- Hangs the front end of a tubular tail guard under a helicopter's tail boom.
- Datum: the boom's axis; x across, y up.
- Boom: thin aluminium tube, 38 mm outside.
- Over the boom lies a clamp cap, 14 mm wide along it, with 4.5 mm holes at x ±25. Its M4 screws reach 9 mm below the boom's axis.
- Guard: 12 mm tube, level and parallel to the boom, its axis at y = -31. It is slid in from one end and must not creep out.
- Load: up to 100 N upward from the guard when the tail touches the ground.
- Rain, spray and vibration.
- 200 a year.

This is the lower half of a boom clamp with a second bore under it. It is milled from 6061-T6, 14 mm wide to match the cap.

The half-round seat stops 0.4 mm below the boom's axis, so the screws can close on the tube. Their M4 threads are 10 mm deep, in ears that reach x ±31. Below the seat the body narrows toward the guard, where less metal is needed.

A 12.1 mm bore lets the guard slide in. There is 5.95 mm of metal between it and the boom, and the same beneath it. The lower wall carries an M4 thread for a set screw, which stops the tube from creeping. The upward 100 N goes straight through the solid middle into the boom and doesn't hang on a screw.

The part in CadQuery (millimetres):

```python
"""Guard clamp."""

import cadquery as cq

SIDES = (1, -1)  # right, left
PITCH = {3: 0.5, 4: 0.7, 5: 0.8, 6: 1.0}  # ISO 261 coarse threads
SPLIT = 0.4  # half the gap between the halves of a clamp
BOOM_D = 38
CLAMP_T = 14
CLAMP_X = 25
CLAMP_HALF = 31
GUARD_D = 12
GUARD_DROP = 31


def both_sides(points):
    """The right half of an outline, closed by its mirror image."""
    return points + [(-x, y) for x, y in reversed(points)]


def tapped(body, size, plane, points, depth):
    """Blind threads, drilled three pitches deeper."""
    return (
        body.copyWorkplane(plane)
        .pushPoints(points)
        .circle(size / 2)
        .cutBlind(depth)
        .copyWorkplane(plane)
        .pushPoints(points)
        .circle((size - PITCH[size]) / 2)
        .cutBlind(depth + 3 * PITCH[size])
    )


part = (
    cq.Workplane("XY")
    .polyline(both_sides([(8, -GUARD_DROP - 12), (13, -23), (CLAMP_HALF, -14), (CLAMP_HALF, -SPLIT)]))
    .close()
    .extrude(CLAMP_T / 2, both=True)
)
part = part.edges("|Z").edges(cq.selectors.BoxSelector((-14, -24, -1), (14, -22, 1))).fillet(6)
part = part.edges("|Z and <Y").fillet(3)
part = part.edges("|Z and (<X or >X)").fillet(1)

part = (
    part.copyWorkplane(cq.Workplane("XY"))
    .pushPoints([(0, 0)])
    .circle(BOOM_D / 2)
    .cutThruAll()
)
part = tapped(
    part,
    4,
    cq.Workplane("XZ", origin=(0, -SPLIT, 0)),
    [(side * CLAMP_X, 0) for side in SIDES],
    10,
)

part = (
    part.copyWorkplane(cq.Workplane("XY"))
    .pushPoints([(0, -GUARD_DROP)])
    .circle((GUARD_D + 0.1) / 2)
    .cutThruAll()
    .copyWorkplane(cq.Workplane("XZ", origin=(0, -GUARD_DROP, 0)))
    .pushPoints([(0, 0)])
    .circle(4 / 2)
    .cutBlind(15)
)

result = part
```
